Two posts of a robot's frame stand end to end with a 56 mm gap between them. A laser scanner looks out through this gap, and the part bridges it.
- Posts: 9 mm diameter, on one vertical axis, each with an M4 thread 10 mm deep in the end that faces the gap.
- Scanner: its axis is 146 mm away, and its beam crosses 41 mm above the lower post. The part may hide at most 3° of the view.
- Tightening: the upper post is turned on to the part at 1 N m by a key inside the post.
- Load: a knock on the frame gives 6.3 N sideways and 180 N mm of bending at each end of the gap.
- Use: indoors, handled often, left unpainted beside bright posts.
- Quantity: 200 a year.

Three degrees at 146 mm allows 7.6 mm of width. I take 5.5 mm, which hides 2.2° and still leaves a shoulder round an M4 stud. The part is one piece of cold-drawn 303 stainless bar, turned and threaded at both ends and then polished. A separate threaded rod in a sleeve would add pieces and lose stiffness.

The body is 56 mm long and each stud 8 mm, so neither reaches the bottom of its 10 mm thread. A relief 3.1 mm in diameter lets the post seat squarely on the shoulder. It is the weakest section: 180 / 2.9 mm³ gives 62 MPa if the stud carries all the bending. A 0.5 mm radius where it meets the shoulder softens the notch. The radius runs out to 4.1 mm diameter, and the bore of an M4 thread is 3.3 mm, so a post with a plain thread mouth would ride on it, 0.2 mm off the shoulder. I ask the posts' designer for a 90° countersink to 4.3 mm diameter in the threads that face the gap. Its mouth is 0.1 mm wider all round than the radius, and at 0.5 mm deep it lies beside the relief, so it costs no grip on the stud.

Tightening loads the relief more than the knock does. With a usual friction factor of 0.2, 1 N m on M4 pulls with 1 / (0.2 × 0.004) = 1250 N, or 166 MPa over 7.5 mm². About half the torque twists the stud, which adds 85 MPa of shear and makes about 220 MPa together. Annealed 303 yields at about 240 MPa, which leaves little for scatter in friction, so the bar is cold-drawn, which yields at about 400 MPa in this size. The pull presses the shoulder at 135 MPa and the knock relieves its edge by only 18 MPa, so the joint stays shut and the stud feels little of the bending.

The key works inside the post, so the neck needs no spanner flats and stays round.

The part in CadQuery (millimetres):

```python
"""Front neck, of cold-drawn 303 bar. The posts' threads need a countersink to 4.3, to clear the root radius."""

import cadquery as cq

NECK_L = 56
POST_THREAD = 4
NECK_D, STUD_L, STUD_RELIEF_D, STUD_RELIEF_W, STUD_RELIEF_R, STUD_CHAMFER = 5.5, 8, 3.1, 1.5, 0.5, 0.5
length = NECK_L
lower_stud = STUD_L

core, major = STUD_RELIEF_D / 2, POST_THREAD / 2
stud = lambda l: [(NECK_D / 2, 0), (core, 0), (core, STUD_RELIEF_W - major + core), (major, STUD_RELIEF_W), (major, l - STUD_CHAMFER), (major - STUD_CHAMFER, l), (0, l)]
section = [(r, -z) for r, z in stud(lower_stud)][::-1] + [(r, length + z) for r, z in stud(STUD_L)]
rod = (
    cq.Workplane("XZ")
    .polyline(section)
    .close()
    .revolve(360, (0, 0, 0), (0, 1, 0))
    .edges("%CIRCLE")
    .filter(lambda e: abs(e.radius() - core) < 1e-3 and round(e.Center().z, 3) in (0, length))
    .fillet(STUD_RELIEF_R)
)

result = rod
```
